A welding cell's turntable stands on a side platform, and this piece closes the platform's outer end. It is welded between two side beams whose inner faces are 854.9 mm apart. It stands on a 15.9 mm toe plate and carries the top plate, whose underside is 124.1 mm above the toe plate. Two levelling feet push up on the toe plate, 36 mm inside this piece and 134.5 and 754.5 mm from one beam, with about 5 kN together. The cell stands indoors and is painted after welding. 40 are needed a year.

The gap sets the length and height, 854.9 × 124.1 mm; what remains to choose is the plate. I take 9.53 mm S235, which welds without preheating.

As a check, let the piece alone carry the feet as a beam between the side beams. The turntable stands nearer one foot and tilts its load, so the feet don't share evenly: I let either one take all 5 kN. The foot at 134.5 mm is the worse. The near beam then bears 5 × 720.4/854.9 = 4.21 kN, and the largest moment is 4.21 kN × 134.5 mm = 567 N m. The section modulus is 9.53 × 124.1²/6 = 24,500 mm³, so the stress is 23 MPa. Thinner sheet would carry that too, but this thickness takes fillet welds on all four edges with less distortion.

The piece is laser cut as a plain rectangle. Nothing passes through it, so it has no holes, and it needs no machining: the welds take up the cutting tolerance. Paint follows once the platform is welded.

The model, in CadQuery:

```python
"""Platform end, drawn lying flat.

x runs along it, from 445.5 at the beam from which the feet are measured; y is the height above the floor,
from 190 at the top of the toe plate; z goes from the outer face toward the feet.
"""

import cadquery as cq

DECK = 330  # top of the skid above the floor
SKID_Y = -486
SKID_DEPTH = 1800
DECK_T, WEB_T = 15.88, 9.53
WEB_H = DECK - DECK_T
PLATFORM_Y0, PLATFORM_Y1 = 432, SKID_Y + SKID_DEPTH
BEAM_LOW = 190
TOE_Y0, TOE_Y1 = PLATFORM_Y0 + 4, PLATFORM_Y1 - 4

result = (
    cq.Workplane("XY", origin=(TOE_Y0 + WEB_T, BEAM_LOW, 0))
    .box(TOE_Y1 - TOE_Y0 - 2 * WEB_T, WEB_H - BEAM_LOW, WEB_T, centered=False)
)
```
